- Drives the rubber track belt of a panel-washing crawler. 200 a year.
- Datum: the track's mid-plane and the wheel's axis, which lies 80 mm above the glass. Side plates stand at ±52 mm.
- Belt: 95 mm wide, pitch 20 mm, half-round teeth of 5 mm radius. It is 14.5 mm thick from inside face to tread, and its pitch line lies 1.3 mm outside the inside face.
- A row of guide lugs, 22 mm wide and 13 mm high, runs along the belt's middle.
- Shaft: 22 mm, with a key 6 mm wide that stands 2.5 mm proud over 28 mm; its ends are round, which leaves 22 mm of flat side. A shoulder at +16 mm and a sleeve at -16 mm clamp the wheel.
- Peak torque 54 N m; wet, gritty running.

The axle height less the belt's thickness leaves a radius of 65.5 mm, so the wheel is 131 mm across. The pitch circle then holds 2π × 66.8 / 20 = 21 teeth. The gaps have 5.2 mm radius, 0.2 mm more than the belt's teeth.

At 200 a year I turn it from 6061 bar, mill the teeth and broach the keyway. The wheel is 80 mm wide. A groove 24 mm wide and 14 mm deep gives the lugs 1 mm at each side and below.

Only the middle 32 mm is solid down to the shaft, which fits between shoulder and sleeve. Both sides are recessed to 106 mm, and six 22 mm holes take out more weight. At peak torque the key presses on the hub with 54,000 / 11 / (22 × 2.5) = 89 MPa, well below the alloy's yield.

The model, in FreeCAD:

```python
"""Drive wheel. Its axis is Z and one end face is at z = 0, so the track's mid-plane lies at z = 40; the shaft's shoulder meets the hub at z = 24."""

import math
import FreeCAD as App
import Part
from FreeCAD import Vector

BELT_LUG = (22, 12, 13)
LUG_GROOVE_W, LUG_GROOVE_DEPTH = BELT_LUG[0] + 2, BELT_LUG[2] + 1  # 1 of room at each side of a lug: on this wheel the belt's edge stays 3.5 off the plates
WHEEL_D, WHEEL_W, WHEEL_TEETH, WHEEL_GAP_R = 131, 80, 21, 5.2
WHEEL_GROOVE = (WHEEL_D - 2 * LUG_GROOVE_DEPTH, (WHEEL_W - LUG_GROOVE_W) / 2, (WHEEL_W + LUG_GROOVE_W) / 2)  # floor diameter, from, to
DRIVE_WHEEL_BORE, KEYWAY_DEPTH = [(106, 24), (22, 56), (106, WHEEL_W)], 2.8
WHEEL_HOLES, WHEEL_HOLE_D, WHEEL_HOLE_R = 6, 22, 37
WHEEL_KEY = (6, 28, 3.5)


def half_section(edge=0.5):
    """The corners (r, z) of the wheel, up the outside and down the bore, with its outer edges broken."""
    r = WHEEL_D / 2
    floor_d, g0, g1 = WHEEL_GROOVE
    (d0, z0), (d1, z1), (d2, z2) = DRIVE_WHEEL_BORE
    return [
        (r - edge, 0), (r, edge),
        (r, g0), (floor_d / 2, g0), (floor_d / 2, g1), (r, g1),
        (r, z2 - edge), (r - edge, z2),
        (d2 / 2 + edge, z2), (d2 / 2, z2 - edge),
        (d2 / 2, z1),
        (d1 / 2 + edge, z1), (d1 / 2, z1 - edge),
        (d1 / 2, z0 + edge), (d1 / 2 + edge, z0),
        (d0 / 2, z0),
        (d0 / 2, edge), (d0 / 2 + edge, 0),
    ]


def turned(points):
    corners = [Vector(r, 0, z) for r, z in points]
    face = Part.Face(Part.makePolygon(corners + corners[:1]))
    return face.revolve(Vector(0, 0, 0), Vector(0, 0, 1), 360)


def polar_rods(d, radius, count, start_angle=0):
    rods = []
    for k in range(count):
        a = math.radians(start_angle + k * 360 / count)
        rods.append(Part.makeCylinder(d / 2, WHEEL_W, Vector(radius * math.cos(a), radius * math.sin(a), 0)))
    return rods


def make_drive_wheel():
    wheel = turned(half_section())
    gaps = polar_rods(2 * WHEEL_GAP_R, WHEEL_D / 2, WHEEL_TEETH, start_angle=90)
    holes = polar_rods(WHEEL_HOLE_D, WHEEL_HOLE_R, WHEEL_HOLES)
    keyway = Part.makeBox(DRIVE_WHEEL_BORE[1][0] / 2 + KEYWAY_DEPTH, WHEEL_KEY[0], WHEEL_W, Vector(0, -WHEEL_KEY[0] / 2, 0))
    return wheel.cut(gaps + holes + [keyway]).removeSplitter()


result = make_drive_wheel()
Part.show(result)
```
